- Anchors a 34 mm hose conduit beside a robot's tool face, so that nothing pulls on the optical fibre inside it.
- Datum: tool axis and the rear face of the tool's mounting plate.
- That plate has an ear 50 mm wide, with two M6 threads 64 mm from the axis and 32 mm apart.
- The conduit's clamp is bought. Its flat foot faces the axis and must lie 192 mm from it, with two M6 threads 32 mm apart, 45 mm behind the datum. The clamp is 30 mm long.
- Pull: the hose balancer's 50 N, doubled for snatches, along the conduit and away from the plate. It acts 220 mm from the axis.
- It moves with the tool, so it should be light.
- 25 needed each year.

Two flat seats at right angles suggest a strap with one bend. It is 5052-H32 aluminium, which folds without cracking, 50 mm wide to match the ear and 6 mm thick, with a 9 mm inside radius.

The pull bends it most at its own screw row: 100 N x 156 mm = 15.6 N m. Two 6.6 mm holes leave 36.8 mm of width there, so the stress is 15,600/221 = 71 N/mm², well below yield. The foot pries on its inner end, 10 mm from the screws, which loads each M6 with about 830 N.

The strap runs out 138 mm, then turns back 60 mm to carry the full length of the clamp. Holes are drilled in a jig after folding, so bend scatter doesn't shift the conduit. It is powder-coated.

The part in FreeCAD (millimetres):

```python
"""Hose bracket. It takes the conduit's pull on the tool's mounting plate, so that none reaches the fibre.
x runs outward from the strap's inner end, which lies 54 mm from the tool axis, and y runs back from the plate's rear face."""

import FreeCAD as App
import Part
from FreeCAD import Vector
from math import sqrt

CLEAR = {3: 3.4, 4: 4.5, 5: 5.5, 6: 6.6, 8: 9, 10: 11, 12: 13.5, 16: 17.5}  # ISO 273, medium


def spread(length, count):
    return [length * (k / (count - 1) - 0.5) for k in range(count)]


HOSE_Y = 220
HOLDER_RISE = 28
HOLDER_L = 30
HOSE_CLAMP_X = 45
STRAP_W = 50
STRAP_T = 6
STRAP_R = 9
STRAP_PITCH = 32
STRAP_END = 10
EAR_Y = 64


def folded(points, thickness, radius, z):
    """The section of a strap folded once, from +x to +y, that lies left of the line through the points."""
    (x0, y0), (x1, y1), (x2, y2) = points
    outer = radius + thickness
    cx, cy = x1 - outer, y1 + outer  # centre of the bend

    def bend(r):
        return Part.Arc(Vector(cx, cy - r, z),
                        Vector(cx + r / sqrt(2), cy - r / sqrt(2), z),
                        Vector(cx + r, cy, z)).toShape()

    def line(a, b):
        return Part.LineSegment(Vector(*a, z), Vector(*b, z)).toShape()

    return Part.Face(Part.Wire([
        line((x0, y0), (cx, y1)),
        bend(outer),
        line((x1, cy), (x2, y2)),
        line((x2, y2), (x2 - thickness, y2)),
        line((x2 - thickness, y2), (x1 - thickness, cy)),
        bend(radius),
        line((cx, y1 + thickness), (x0, y0 + thickness)),
        line((x0, y0 + thickness), (x0, y0)),
    ]))


STRAP_ROW = spread(STRAP_PITCH, 2)
HOLDER_Y = HOSE_Y - HOLDER_RISE
BRACKET_SECTION = [(0, 0), (HOLDER_Y - EAR_Y + STRAP_END, 0), (HOLDER_Y - EAR_Y + STRAP_END, HOSE_CLAMP_X + HOLDER_L / 2)]

bar = folded(BRACKET_SECTION, STRAP_T, STRAP_R, -STRAP_W / 2).extrude(Vector(0, 0, STRAP_W))

# Clearance holes for the strap's own two screws, and for the holder's
end_x, end_y = BRACKET_SECTION[-1]
drills = []
for z in STRAP_ROW:
    drills.append(Part.makeCylinder(CLEAR[6] / 2, STRAP_T, Vector(STRAP_END, STRAP_T, z), Vector(0, -1, 0)))
    drills.append(Part.makeCylinder(CLEAR[6] / 2, STRAP_T, Vector(end_x - STRAP_T, end_y - HOLDER_L / 2, z), Vector(1, 0, 0)))

result = bar.cut(drills)
Part.show(result)
```
